On a small lift, the stepper's shaft has to drive a gear wheel and also reach a safety brake beyond it. One piece does both. 100 a year, in dry air.

Heights are from the motor's mounting face.
- Motor shaft: 5 mm with a 0.5 mm flat, ending at 20 mm; 0.42 N m.
- Wheel: 72 teeth, module 0.8, 20 deg, in acetal, axis 36 mm away, teeth from 9 to 14.5 mm. Ratio 4:1.
- Brake: its friction face is at 27 mm, behind a fixed plate with a 13.5 mm hole.
- In the brake's disc sits a roller clutch for a 6 mm shaft, from 27 to 42 mm. Its rollers run directly on the shaft, which must be hard and smooth enough for them.
- The brake holds 0.5 N m.
- Nothing but the clutch's shaft may touch brake or disc.

The clutch sets the material. Its rollers press on a line and would dent soft steel, so the 6 mm stub is case-hardened 16MnCr5, ground to h6 after hardening. Only stub and shoulder are hardened; the hub stays soft for its thread.

Four to one against 72 teeth gives 18 teeth, 16 mm over the tips. They are 6.3 mm wide and overlap the wheel at both sides. Behind them a 12 mm hub takes an M3 set screw onto the shaft's flat, with 3.5 mm of thread.

The hub ends 1.5 mm short of the friction face, so it cannot rub on the brake. The 5 mm bore is 12.8 mm deep, 1.5 mm more than the shaft enters, and 4 mm of solid metal separate it from the stub.

A groove of 5.6 mm lets the grinding wheel run out at the shoulder. It is the weakest section: 0.5 N m gives 14.5 MPa in shear. The stub is 17.5 mm long and carries the clutch over its full length. One axis in the model doesn't make it run true to the bore: for grinding, the part must be held on a mandrel in the bore.

The model, in CadQuery:

```python
"""Motor pinion. Its stub carries the freewheel in the brake's disc.

z = 0 is the toothed end, 8.7 mm above the motor's mounting face; the stub points up.
"""

import math
import cadquery as cq

LEAD_IN = 0.4


def polar(radius, angle):
    return radius * math.cos(math.radians(angle)), radius * math.sin(math.radians(angle))


GEAR_MODULE = 0.8
MOTOR_PINION_TEETH = 18
BACKLASH = 0.06
LIFT_T = 8
CASE_H = 18
BRAKE_PLATE_T = 1  # the disc needs a steel face to rub on
BRAKE_Z = LIFT_T + CASE_H + BRAKE_PLATE_T
FREEWHEEL = (6, 10, 15)  # roller clutch HFL0615 in the disc's hub: bore, outside, length. The brake holds against sinking only, and 35 N raise the carriage by hand
MOTOR_PINION_Z, MOTOR_PINION_FACE, MOTOR_PINION_HUB, MOTOR_PINION_BORE = 8.7, 6.3, 12, 12.8
SHOULDER_GAP = 1.5  # the pinion's shoulder stays this far under the brake's friction face, and its bore is as much deeper than the motor's shaft
MOTOR_PINION_L = BRAKE_Z - SHOULDER_GAP - MOTOR_PINION_Z
STUB_D, STUB_L, STUB_RELIEF, SET_SCREW_Z = FREEWHEEL[0], 17.5, (5.6, 1), 8.7  # the rollers run on the stub, which is hardened and ground to h6
MOTORS = {"carousel": (56.4, 41, 47.14, 5.1, 5, 38.1, 1.6, 6.35, 21, 0.5), "lift": (42.3, 40, 31, 3, 4.5, 22, 2, 5, 20, 0.5),
          "swivel": (42.3, 34, 31, 3, 4.5, 22, 2, 5, 24, 0.5), "shovel": (20, 38, 16, 2, 2.5, 15, 1.5, 4, 11, 0.5)}


def turned(profile):
    """A half section of (diameter, z) points, revolved about z."""
    return cq.Workplane("XZ").polyline([(d / 2, z) for d, z in profile]).close().revolve(360, (0, 0, 0), (0, 1, 0))


def gear(module, teeth):
    """Outline of involute teeth of 20 degrees, one of them on +x."""
    pitch = module * teeth / 2
    base, tip, root = pitch * math.cos(math.radians(20)), pitch + module, pitch - 1.25 * module

    def involute(r):
        a = math.acos(min(base / r, 1))
        return math.tan(a) - a

    def half(r):
        return math.degrees((math.pi * module / 2 - BACKLASH) / (2 * pitch) + involute(pitch) - involute(r))

    start = max(base, root + 0.2 * module)
    foot = half(start) + math.degrees(0.12 * module / root)
    sketch = cq.Workplane("XY").moveTo(*polar(root, -foot))
    for k in range(teeth):
        a, b = 360 * k / teeth, 360 * (k + 1) / teeth
        sketch = (
            sketch.lineTo(*polar(start, a - half(start)))
            .threePointArc(polar(pitch, a - half(pitch)), polar(tip, a - half(tip)))
            .threePointArc(polar(tip, a), polar(tip, a + half(tip)))
            .threePointArc(polar(pitch, a + half(pitch)), polar(start, a + half(start)))
            .lineTo(*polar(root, a + foot))
        )
        if k < teeth - 1:
            sketch = sketch.lineTo(*polar(root, b - foot))
    return sketch.close()


def motor_pinion_profile(tip):
    d, top, c, (relief, w) = MOTORS["lift"][7], MOTOR_PINION_L + STUB_L, LEAD_IN, STUB_RELIEF
    return [(0, MOTOR_PINION_BORE), (d, MOTOR_PINION_BORE), (d, 0), (tip, 0), (tip, MOTOR_PINION_FACE), (MOTOR_PINION_HUB, MOTOR_PINION_FACE), (MOTOR_PINION_HUB, MOTOR_PINION_L),
            (relief, MOTOR_PINION_L), (relief, MOTOR_PINION_L + w), (STUB_D, MOTOR_PINION_L + w), (STUB_D, top - c), (STUB_D - 2 * c, top), (0, top)]


shaft = cq.Workplane("XY").circle(MOTORS["lift"][7] / 2).extrude(MOTOR_PINION_FACE)
set_screw = cq.Workplane("YZ", origin=(MOTOR_PINION_HUB / 2, 0, SET_SCREW_Z)).circle(3 / 2).extrude(-(MOTOR_PINION_HUB / 2 - 1))

pinion = (
    gear(GEAR_MODULE, MOTOR_PINION_TEETH)
    .extrude(MOTOR_PINION_FACE)
    .cut(shaft)
    .union(turned(motor_pinion_profile(MOTOR_PINION_HUB - 1)))
    .cut(set_screw)
)

result = pinion
```
